- Core of a drone's rotor motor: it holds stator and bearings on the arm's mount.
- Datum: mount face, z = 0, on the rotor's axis.
- Mount: on an 84 mm circle, M6 screws from below at 60, 120, 240 and 300°, and 5 mm dowels at 0 and 180°.
- Stator: bore 104 mm, from z = 17 to 51, bonded.
- Bearings: two 6004 (42 mm outside) at z = 12 to 24 and 36 to 48. Thrust pushes their outer rings upward. A ring parts these outer rings, and below them a second ring stands on a wave spring on the mount; all lie in the same bore.
- A 26 mm spacer turns above the upper bearing. The spinning bell's ceiling is at z = 60.
- Cooling air must enter near the mount and rise inside the stator.
- Loads: 746 N upward, 46 N m of torque.
- Dust and spray. 1200 a year.

Air has to pass between bearings and stator, so the body is a hub and a rim joined by six 4 mm spokes. That section is constant, which makes it a slice of 6061 extrusion. Both ends are turned, the second on a mandrel in the bearing bore, so bearing bore and stator seat run true.

The rim is 3 mm thick under the stator, and a 4 mm high shoulder sets its height. The hub's wall is 4 mm. A lip with a 37 mm bore stops the upper bearing against thrust and clears the spacer.

The lowest 13 mm are turned down to 96 mm. The windows reach 98 mm, so this cut opens them sideways and makes the air inlet without milling.

Each spoke swells to a 13 mm boss on the 84 mm circle. Four take M6 threads, 13 mm deep, and two take the dowels. Torque puts 46 / 0.042 = 1.1 kN on them together.

The part in build123d (millimetres):

```python
"""Stator carrier. Here the mount face lies at z = 33, so heights are 33 mm more than in the brief."""

from collections import namedtuple
from functools import cache
from math import cos, radians, sin
from build123d import *

MOUNT_DOWEL = 5
MOUNT_TOP = 33
FOOT_CIRCLE, SPOKES = 84, 6
STATOR_BORE = 104
STATOR_Z = 50
STACK = 34
BEARING_D = 42
BEARING_W = 12
FOOT_D = 96
INLET_H = 13
ADD, CUT, KEEP = Mode.ADD, Mode.SUBTRACT, Mode.INTERSECT
PITCH = {3: 0.5, 4: 0.7, 5: 0.8, 6: 1, 8: 1.25, 12: 1.5, 36: 1.5}
FLIP = Rot(180, 0, 0)


def polar(r, angle, centre=(0, 0)):
    return centre[0] + r * cos(radians(angle)), centre[1] + r * sin(radians(angle))


def sketch(outline, plane=Plane.XY):
    """A face from corners (u, v) or (u, v, radius)."""
    area = sum(a[0] * b[1] - b[0] * a[1] for a, b in zip(outline, [*outline[1:], outline[0]]))
    with BuildSketch() as face:
        Polygon(*[p[:2] for p in outline[::1 if area > 0 else -1]], align=None)
        for u, v, *radius in outline:
            if radius and radius[0]:
                fillet(face.vertices().sort_by_distance((u, v, 0))[0], radius[0])
    return plane * face.sketch


def prism(outline, start, end, plane=Plane.XY, taper=0, mode=ADD):
    """Extrudes corners or a sketch from start to end; a taper narrows it toward the end."""
    face = sketch(outline) if isinstance(outline, list) else outline
    face = plane.offset(start) * face
    if taper and end < start:
        return add(mirror(extrude(face, start - end, taper=taper, mode=Mode.PRIVATE), plane.offset(start), mode=Mode.PRIVATE), mode=mode)
    return extrude(face, abs(end - start), dir=plane.z_dir * (1 if end > start else -1), taper=taper, mode=mode)


def turned(profile, at=Location(), mode=ADD):
    """Revolves corners (radius, z) about the z of a place."""
    return add(at * Solid.revolve(sketch(profile, Plane.XZ).face(), 360, Axis.Z), mode=mode)


def round_about(count, phase=0):
    return [Rot(0, 0, (k + phase) * 360 / count) for k in range(count)]


Bore = namedtuple("Bore", "at d depth kind through", defaults=("drill", True))  # runs along -z of its place; kind: drill, tap, ream


def bores(holes):
    """Cuts holes; a blind thread has three more pitches of tap drill under it."""
    tools = []
    for hole in holes:
        tools.append(hole.at * Solid.make_cylinder(hole.d / 2, hole.depth + 2, Plane((0, 0, -hole.depth))))
        if hole.kind == "tap" and not hole.through:
            tools.append(hole.at * Solid.make_cylinder((hole.d - PITCH[hole.d]) / 2, 3 * PITCH[hole.d] + 1, Plane((0, 0, -hole.depth - 3 * PITCH[hole.d]))))
    add(tools, mode=CUT)


def disc(centre, radius, mode=ADD):
    with Locations(centre):
        Circle(radius, mode=mode)


FEET, MOUNT_DOWELS = ([polar(FOOT_CIRCLE / 2, a) for a in angles] for angles in ((60, 120, 240, 300), (0, 180)))
STATOR_TOP = STATOR_Z + STACK
BEARING_LIP = MOUNT_TOP + 4 * BEARING_W


def spoked_window(inner, outer, spoke, radius, boss=0):
    """The opening between two spokes."""
    with BuildSketch() as window:
        Circle(outer)
        Circle(inner, mode=CUT)
        reach = spoke / 2 / sin(radians(180 / SPOKES))
        apex = polar(reach, 180 / SPOKES)
        Polygon(apex, polar(2 * outer, 0, apex), polar(2 * outer, 360 / SPOKES, apex), align=None, mode=KEEP)
        for k in range(2 * bool(boss)):
            disc(polar(FOOT_CIRCLE / 2, k * 360 / SPOKES), boss, CUT)
        offset(offset(window.sketch, -radius, mode=Mode.PRIVATE), radius, mode=Mode.REPLACE)
    return window.sketch


def carrier_profile():
    """The foot is turned down into the windows, and so opens them sideways: 3000 mm2 of inlet for the cooling air."""
    seat, bore, foot, shoulder = STATOR_BORE / 2 - 0.03, BEARING_D / 2 - 0.01, FOOT_D / 2, STATOR_BORE / 2 + 2.5
    return [(bore + 0.5, MOUNT_TOP), (foot - 0.5, MOUNT_TOP), (foot, MOUNT_TOP + 0.5), (foot, MOUNT_TOP + INLET_H), (shoulder, MOUNT_TOP + INLET_H), (shoulder, STATOR_Z), (seat, STATOR_Z),
            (seat, STATOR_TOP - 0.8), (seat - 0.8, STATOR_TOP), (bore - 2.5, STATOR_TOP), (bore - 2.5, BEARING_LIP), (bore, BEARING_LIP), (bore, MOUNT_TOP + 0.5)]


@cache
def carrier_window():
    return spoked_window(BEARING_D / 2 + 4, STATOR_BORE / 2 - 3, 4, 2, 6.5)


def carrier_holes():
    return ([Bore(Pos(x, y, MOUNT_TOP) * FLIP, 6, 13, "tap", False) for x, y in FEET]
            + [Bore(Pos(x, y, MOUNT_TOP) * FLIP, MOUNT_DOWEL + 0.1, 8, through=False) for x, y in MOUNT_DOWELS])


@cache
def make_stator_carrier():
    with BuildPart() as carrier:
        turned(carrier_profile())
        for turn in round_about(SPOKES):
            prism(turn * carrier_window(), MOUNT_TOP, STATOR_TOP, mode=CUT)
        bores(carrier_holes())
    return carrier.part


result = make_stator_carrier()
```
